In a servo's gearbox, a double gear has to turn on a 1.5 mm steel pin that rises from a fixed tower. From the level of the gear's lower face, the tower is 7.8 mm across up to 1.2 mm, then 3.2 mm across up to 2.8 mm, where the gear may seat; a boss above limits it at 9.2 mm. A 13-tooth pinion (module 0.3, 25°, shift +0.15), 9.45 mm away and reaching up to 1.3 mm, drives it at 3.85:1. It drives a 33-tooth wheel (module 0.4, 25°, shift −0.3) on that same axis, between 6.5 and 9.0 mm, at 2.2:1; below that wheel runs a gear 6.2 mm across. Stall torque here is 0.080 N m, and 30,000 are needed a year.

The tower stands where the gear's hub would be, so the gear becomes a bell. A hollow drum, 10.2 mm outside and 8.4 mm inside, clears the tower by 0.3 mm and seats on its top. Walls and ceiling are 0.9 mm, which keeps the drum even. The pinion is thicker, 1.7 mm from bore to tooth root, so its cavity must allow for more shrinkage.

At the drum's foot is the 50-tooth wheel, 1.2 mm wide. Above the drum a 15-tooth pinion runs up to 9.0 mm, where it meets the next wheel over its full 2.5 mm. The drum ends at 3.7 mm, well below that wheel.

The driven wheel hangs below its bearing, so the bore is long: 6.2 mm. With 0.03 mm of play on the pin, the wheel's rim can tip by only about 0.03 / 6.2 × 7.5 = 0.04 mm.

Acetal slides well on steel. At stall the pinion's teeth carry 80 / 3.0 = 27 N, hence the coarser module 0.4.

CAD program (CadQuery, mm):

```python
"""Second gear."""

from math import acos, cos, pi, radians, sin, tan
import cadquery as cq

DRAFT = 0.5
EDGE_R = 0.2
ROOT_R = 0.3  # inside corners
WHEEL_2 = (0.3, 50, -0.15, 25)
PINION_2 = (0.4, 15, -0.075, 25)
DEDENDUM = {20: 1.25, 25: 1.2}  # in modules, by pressure angle
THINNING = 0.015  # each tooth is so much thinner, which gives the mesh its backlash


def tip_r(gear):
    return gear[0] * (gear[1] / 2 + 1 + gear[2])


GEAR_BORE = 1.53
WHEEL_2_T = 1.2
GEAR_2_H = 9.0
DRUM_D, DRUM_H = 10.2, 3.7
DRUM_WALL = 0.9


def lean(height, angle=DRAFT):
    return abs(height) * tan(radians(angle))


def polar(r, angle):
    return r * cos(angle), r * sin(angle)


def peg(d, root, tip, angle=DRAFT):
    """A drafted boss or core: d across at the level tip, wider at the level root below it."""
    height = tip - root
    cone = cq.Solid.makeCone(d / 2 + lean(height, angle), d / 2, height, cq.Vector(0, 0, root))
    return cq.Workplane(obj=cone)


def gear_outline(gear):
    """Involute teeth with round roots; the first tooth points along +x."""
    module, teeth, shift, angle = gear
    alpha, pitch_r = radians(angle), module * teeth / 2
    base_r, root_r = pitch_r * cos(alpha), pitch_r + module * (shift - DEDENDUM[angle])
    foot_r = max(base_r, root_r + 0.3 * module)
    at_base = (module * (pi / 2 + 2 * shift * tan(alpha)) - THINNING) / (2 * pitch_r) + tan(alpha) - alpha
    radii = [foot_r + (tip_r(gear) - foot_r) * (k / 4) ** 1.5 for k in range(5)]
    flank = [(r, at_base - tan(acos(base_r / r)) + acos(base_r / r)) for r in radii]
    pitch = 2 * pi / teeth
    outline = cq.Workplane("XY").moveTo(*polar(foot_r, -flank[0][1]))
    for k in range(teeth):
        rising = [polar(r, k * pitch - half) for r, half in flank]
        falling = [polar(r, k * pitch + half) for r, half in reversed(flank)]
        next_foot = polar(foot_r, (k + 1) * pitch - flank[0][1])
        outline = (
            outline.spline(rising[1:], includeCurrent=True)
            .lineTo(*falling[0])
            .spline(falling[1:], includeCurrent=True)
            .threePointArc(polar(root_r, (k + 0.5) * pitch), next_foot)
        )
    return outline.close()


ceiling = DRUM_H - DRUM_WALL
cavity = peg(DRUM_D - 2 * DRUM_WALL, 0, ceiling).faces(">Z").edges().fillet(ROOT_R)
bore = cq.Workplane("XY", origin=(0, 0, ceiling)).circle(GEAR_BORE / 2).extrude(GEAR_2_H - ceiling)

result = (
    gear_outline(WHEEL_2)
    .extrude(WHEEL_2_T)
    .union(peg(DRUM_D, WHEEL_2_T, DRUM_H))
    # the drum's top rim and its foot on the wheel, both centred on the axis
    .edges(cq.selectors.BoxSelector((-1, -1, WHEEL_2_T - 0.1), (1, 1, DRUM_H + 0.1)))
    .fillet(ROOT_R)
    .union(gear_outline(PINION_2).extrude(GEAR_2_H))
    .cut(cavity)
    .cut(bore)
    .cut(peg(GEAR_BORE, ceiling, ceiling + EDGE_R, angle=45))
)
```
